- Closes the left end of a robot's shoulder barrel, over the end of the shoulder motor.
- Datum: the barrel's machined end face, about 189 mm across, on the barrel's axis.
- Six M4 threads, 9 mm deep, on a 170 mm circle in that face.
- The motor stands out 17 mm from the face. It is 80 mm square, 104 mm over its corners.
- No working load, but people lean on it and tools knock against it. No screw head may stand out.
- It comes off for service of the motor's plugs.
- Dry rooms; painted to match cast neighbours.
- 300 a year.

The motor's end needs 17 mm of depth, so a flat lid won't do. A shallow dome, 25 mm high with a 4 mm wall, leaves 21 mm inside at its middle, and so 3 mm of air over the motor's corners.

I cast it in A356 over a sand core. The pattern is a plain round one, and the surface under the paint then matches the barrel. Only the rim is faced, on a lathe.

The outside is 189 mm across, level with the barrel, and its edge is rounded by 15 mm so that it takes knocks without a sharp corner. Six bosses run down inside the wall to the rim, and taper from nearly 18 mm thick at the roof to 16 mm there. The screws sit in 8 mm counterbores with 8 mm of metal under their heads, so an M4 × 16 reaches 8 mm into the barrel and nothing stands out.

The part in CadQuery (millimetres):

```python
"""Shoulder cover."""

import cadquery as cq

STOCK = 2.5  # on machined faces of castings
CLEAR = {3: 3.4, 4: 4.5, 5: 5.5, 6: 6.6, 8: 9, 10: 11}
BARREL_D = 190
BARREL_LEFT = -92
DOME_X, DOME_WALL, DOME_CIRCLE = -117, 4, 170

DOME_H, DOME_SEAT = BARREL_LEFT - DOME_X, 8


def spin(corners, rounded, radius):
    """Revolves corners (radius, height) about Z, with one corner rounded."""
    outline = (
        cq.Sketch()
        .polygon([*corners, corners[0]])
        .vertices(cq.selectors.NearestToPointSelector((*corners[rounded], 0)))
        .fillet(radius)
        .reset()
    )
    return cq.Workplane("XZ").placeSketch(outline).revolve(360, (0, 0, 0), (0, 1, 0))


def dome_outside():
    r = BARREL_D / 2 - 0.5
    return spin([(0, -STOCK), (r + 0.1, -STOCK), (r - 1, DOME_H - 1.5), (0, DOME_H)], 2, 15)


def dome_room():
    r = BARREL_D / 2 - 0.5 - DOME_WALL
    room = spin(
        [(0, -STOCK), (r, -STOCK), (r - 1, DOME_H - 1.5 - DOME_WALL), (0, DOME_H - DOME_WALL)], 2, 11
    )
    bosses = (
        cq.Workplane(cq.Plane((0, 0, DOME_H), (1, 0, 0), (0, 0, -1)))
        .polarArray(DOME_CIRCLE / 2, 0, 360, 6)
        .circle(18 / 2)
        .extrude(DOME_H + STOCK, taper=2)
    )
    return room.cut(bosses)


part = dome_outside().cut(dome_room())
part = part.cut(cq.Workplane("XY").circle((BARREL_D + 5) / 2).extrude(-5))
result = (
    part.copyWorkplane(cq.Workplane("XY", origin=(0, 0, DOME_H)))
    .polarArray(DOME_CIRCLE / 2, 0, 360, 6)
    .cboreHole(CLEAR[4], 8, DOME_H - DOME_SEAT)
)
```
